The end of a screed's head needs a wall that carries an auger's bearing and its chain drive. Take the auger's axis as datum. The 35 mm shaft passes through there, and a flange bearing has M12 bolts on a 92 mm square. A motor with an 82.55 mm pilot and two M12 bolts 106.4 mm apart sits 209.2 mm above and must slide up 10 mm. The beam to close is 270 mm wide with its top at 136 mm, and its front wall reaches 24 mm below the datum. A chain cover, 270 mm wide from 70 mm below to 299 mm above, has M8 screws at 105 mm each side, 88 mm up. The struck-off concrete lies 79 mm below. The chain pulls up to 5.6 kN, 41 mm outside the wall's middle. Yearly need: 150.

The chain pulls bearing and motor together, so both belong on one plate. Its offset bends the plate with 5.6 kN x 41 mm = 230 N·m. The weakest section runs through the motor's openings, where about 132 mm of width remains. With 8 mm thickness that gives about 160 MPa at peak, which S235 takes.

The outline is 280 mm wide and projects 5 mm beyond the cover, for its gasket and the weld to the beam. Its lower edge is 75 mm below the datum, 4 mm clear of the concrete. The sides taper toward both ends, round the two sprockets. The lower taper crosses the beam's front wall 2 mm above the datum, so the wall's last 26 mm stand outside the plate and get no weld. That leaves the beam's end open at this corner. To close it, the taper's front corner must drop from 8 mm above the datum to 30 mm below.

The motor's pilot and bolts get slots with 10 mm of travel, which tension the chain without an idler. The shaft's hole is 45 mm, so it never touches. Everything is laser-cut, and only the two M8 holes are tapped.

The part in CadQuery (millimetres):

```python
"""Case plate."""

import cadquery as cq

FORE = (1, 0, 0)
RIGHT = (0, -1, 0)
CLEAR = {3: 3.4, 4: 4.5, 5: 5.5, 6: 6.6, 8: 9, 10: 11, 12: 13.5, 16: 17.5, 20: 22}
SAE_A_PILOT, SAE_A_BOLTS = 82.55, [(-53.2, 0), (53.2, 0)]  # SAE J744 A two-bolt flange
AUGER_Z = 472
JOURNAL_D = 35
FLANGE_UNIT_BOLTS = [(u, v) for u in (-46, 46) for v in (-46, 46)]
CASE_T = 8
CASE_HALF = [(0, 771), (85, 771), (135, 640), (135, 480), (70, 402), (0, 402)]
CASE_SCREWS = [(-105, 560), (105, 560)]
CHAIN_CENTRES = 209.2
DRIVE_Z = AUGER_Z + CHAIN_CENTRES
CHAIN_TAKE_UP = 10


def mirrored(half):
    """A whole outline from its half at positive u."""
    return [*half, *[(-u, v) for u, v in half[::-1] if u]]


def moved(points, by):
    return [(u + by[0], v + by[1]) for u, v in points]


def across(x=0, z=0, width=0):
    """A plane for a side view (x, z), with z from the floor, that puts the piece's origin at x, z (here the auger's axis); an extrusion of that width lies evenly about the origin."""
    return cq.Plane((-x, width / 2, -z), FORE, RIGHT)


def case_outline(margin):
    return mirrored([(u + margin, z + margin * (1 if z > 600 else -1) * (u < 100)) for u, z in CASE_HALF if u])


side = across(0, AUGER_Z, CASE_T)
back = (
    cq.Workplane(side)
    .polyline(case_outline(5))
    .close()
    .extrude(CASE_T)
    .edges("|Y")
    .fillet(6)
)

back = back.cut(cq.Workplane(side).pushPoints([(0, AUGER_Z)]).circle((JOURNAL_D + 10) / 2).extrude(CASE_T))

for d, centres in ((SAE_A_PILOT + 0.3, [(0, 0)]), (CLEAR[12], SAE_A_BOLTS)):  # the motor slides up to tension the chain
    back = back.cut(
        cq.Workplane(side)
        .pushPoints(moved(centres, (0, DRIVE_Z + CHAIN_TAKE_UP / 2)))
        .slot2D(d + CHAIN_TAKE_UP, d, 90)
        .extrude(CASE_T)
    )

for d, centres in ((CLEAR[12], moved(FLANGE_UNIT_BOLTS, (0, AUGER_Z))), (8, CASE_SCREWS)):
    back = back.cut(cq.Workplane(side).pushPoints(centres).circle(d / 2).extrude(CASE_T))

result = back
```
